Site cables enter an outdoor cabinet through a removable plate on its floor. This part seals the joint between plate and floor against dust and water, to IP55.

- Datum: the middle of the cable window.
- Floor window: 240 x 80 mm, with 10 mm corners.
- Plate: 300 x 140 mm, 4 mm thick, with 8 mm corners, centred on the window.
- Four shoulder screws hold the plate, at x = ±90, y = ±55. Their shoulders are 8 mm in diameter, pass through the joint and stop the plate 2 mm above the floor.
- The screws must not bend the plate, so the sealing force must be low and even.
- The part is stuck to the floor before the plate goes on.
- Temperature: -40 to +55 °C.
- Quantity: 200 a year.

The shoulders fix the closed gap at 2 mm, so the free thickness sets the squeeze. Closed-cell foam of 3 mm is pressed by a third. Solid rubber would need far more force and would bow the plate between its screws.

The part is a ring 16 mm wide, 286 x 126 mm outside and 254 x 94 mm inside. It stays 7 mm clear of the window's edge and 7 mm inside the plate's edge. Its long sides run through the screw positions, where 8 mm holes fit the shoulders and leave 4 mm of foam to each side. The screws therefore press in line with the band and do not tip the plate over it.

The inner corners have a 10 mm radius and the outer ones 26 mm, so the band keeps its width round the bend. A steel-rule die cuts outline and holes in one stroke.

CAD program (FreeCAD, mm):

```python
"""Gland gasket."""

import FreeCAD as App
import Part
from FreeCAD import Vector

GASKET_W = 16
STOP_D = 8
GLAND_GASKET = 3
GLAND_SEAL, GLAND_SCREW_X = (270, 110), 90  # middle line of the gasket; the screws stand in from its ends, so that the plate stays flat
GLAND_SCREWS = [(s * GLAND_SCREW_X, k * GLAND_SEAL[1] / 2) for s in (-1, 1) for k in (-1, 1)]


def rounded_plate(length, width, radius):
    plate = Part.makeBox(length, width, GLAND_GASKET, Vector(-length / 2, -width / 2, 0))
    corners = [e for e in plate.Edges if abs(e.CenterOfMass.z - GLAND_GASKET / 2) < 1e-6]
    return plate.makeFillet(radius, corners)


outer = rounded_plate(*[side + GASKET_W for side in GLAND_SEAL], 10 + GASKET_W)
inner = rounded_plate(*[side - GASKET_W for side in GLAND_SEAL], 10)
holes = [Part.makeCylinder(STOP_D / 2, GLAND_GASKET, Vector(x, y, 0)) for x, y in GLAND_SCREWS]
gasket = outer.cut([inner] + holes)

result = gasket
Part.show(result)
```
